We need the long outer beam for the frame of a rolling welding table, 2,000 a year. Measure from its mid-length. Legs support it at 0 and 1,126 mm each way. At both ends it meets an end member of 100 x 60 mm tube at a right angle, and the frame corner lies 1,165 mm out, measured on the outer face. No open end may show there. Twelve seats, 25 mm wide, are welded along its top.

It carries 4.2 kN spread over its length and may sag 0.15 mm at most between legs. The finished frame is heated for stress relief and then powder coated. The table is used indoors among grinding dust.

Sag decides the section, so I stand the tube on edge: 100 high, 60 wide, 4 mm wall. With 1.80 N/mm on a simple 1,126 mm span it sinks about 0.12 mm. The 60 mm width matches the end members, and between its 8 mm corner radii it leaves a 44 mm flat, which gives each 25 mm seat a land of about 9 mm a side for its weld.

It is S235 tube, sawn to 2,330 mm on the outer face. Both ends are mitred at 45 degrees, so the inner face is 2,210 long and the corner closes without a cap. That also shuts the tube up. A 6 mm hole in the underside lets hot gas out during welding and stress relief.

CAD program (CadQuery, mm):

```python
"""Side beam."""

import cadquery as cq

TUBE_W, TUBE_H, TUBE_R = 60, 100, 8
TUBE_WALL, VENT_D = 4, 6
FRAME_L = 2330


def vent_x(length):
    return round(length / 4)


length = FRAME_L
mitred = True

outer = cq.Sketch().rect(TUBE_W, TUBE_H).vertices().fillet(TUBE_R)
inner = (
    cq.Sketch()
    .rect(TUBE_W - 2 * TUBE_WALL, TUBE_H - 2 * TUBE_WALL)
    .vertices()
    .fillet(TUBE_R - TUBE_WALL)
)

section = cq.Workplane("YZ", origin=(0, 0, TUBE_H / 2))
tube = section.placeSketch(outer).extrude(length / 2, both=True)
tube = tube.cut(section.placeSketch(inner).extrude(length / 2 + TUBE_W, both=True))

if mitred:
    # 45 degree ends, full length along the -Y side
    long_x = length / 2 + TUBE_W / 2
    short_x = length / 2 - 1.5 * TUBE_W
    plan = (
        cq.Workplane("XY", origin=(0, 0, -TUBE_WALL))
        .polyline([(-long_x, -TUBE_W), (long_x, -TUBE_W), (short_x, TUBE_W), (-short_x, TUBE_W)])
        .close()
        .extrude(TUBE_H + 2 * TUBE_WALL)
    )
    tube = tube.intersect(plan)

# weld vent
vent = cq.Workplane("XY").center(vent_x(length), 0).circle(VENT_D / 2).extrude(TUBE_WALL)

result = tube.cut(vent)
```
